A humanoid show robot stands on two legs that don't walk. This upright inside each leg carries the upper body. Measure z from the underside of the foot plate, and x rearward from the middle of the plates.

- It joins a foot plate and a head plate for good. Both are 100 × 40 × 8 mm, long side fore and aft, with outer faces 450 mm apart.
- Leg covers hang on M4 standoffs at (x, z) = (9, 405), (12, 283) and (−4, 88) on both sides, and at (10, 30) on the outer side. The covers' inner faces lie 57.5 mm to each side.
- Leads pass through a 24 mm hole in the deck that the foot plate stands on, centred at x = 22 and 35 mm toward the robot's middle. The post stays clear of this hole and of the leads above it, which run behind the standoffs.
- Load at the foot: 100 N down, with 50 N m fore and aft or 35 N m sideways.
- Indoor use; two a year, one for each leg.

The post is a stiff upright with plates welded on, so I take a length of rectangular 6061 tube, sawn square. The plates use 16 of the 450 mm, which leaves 434 mm.

The section is 40 × 25 mm with 3 mm walls. The 40 mm side lies fore and aft, where the moment is larger. At the lowest hole, 50 N m gives 50,000/3,435 = 15 MPa, and 35 N m sideways gives 35,000/2,380 = 15 MPa. Aluminium softened by welding stands several times that.

A 3 mm wall also holds about four turns of an M4 thread, so the standoffs screw straight in without nuts that nobody could reach. All four holes go through both side walls. One post then serves either leg, and one thread stays empty. The half width of 12.5 mm leaves 10.5 mm to the edge of the cable hole. The inner standoffs, 7 mm across flats, do reach over the hole, to x = 16 at the knee, so the leads must lie behind them.

The model, in FreeCAD:

```python
"""Leg post."""

import FreeCAD as App
import Part
from FreeCAD import Vector

Y = Vector(0, 1, 0)
DECK_Z = 160
POST = (40, 25)
POST_WALL = 3
LEG_PLATE = (100, 40, 8)
PELVIS_Z = 610
LEG_H = PELVIS_Z - DECK_Z
LEG_STANDOFFS, ANKLE_STANDOFF = [(9, 405), (12, 283), (-4, 88)], (10, 30)  # thigh, knee, shin


def box(width, depth, height, z):
    """A box centred on the z axis, with its bottom at z."""
    return Part.makeBox(width, depth, height, Vector(-width / 2, -depth / 2, z))


def holes(points, d, depth):
    """Holes along Y at (x, z), centred on y = 0."""
    return [Part.makeCylinder(d / 2, depth, Vector(x, -depth / 2, z), Y) for x, z in points]


length = LEG_H - 2 * LEG_PLATE[2]
post = box(POST[0], POST[1], length, LEG_PLATE[2])
post = post.cut(box(POST[0] - 2 * POST_WALL, POST[1] - 2 * POST_WALL, length, LEG_PLATE[2]))
post = post.cut(holes([*LEG_STANDOFFS, ANKLE_STANDOFF], 4, POST[1] + 2))

result = post
Part.show(result)
```
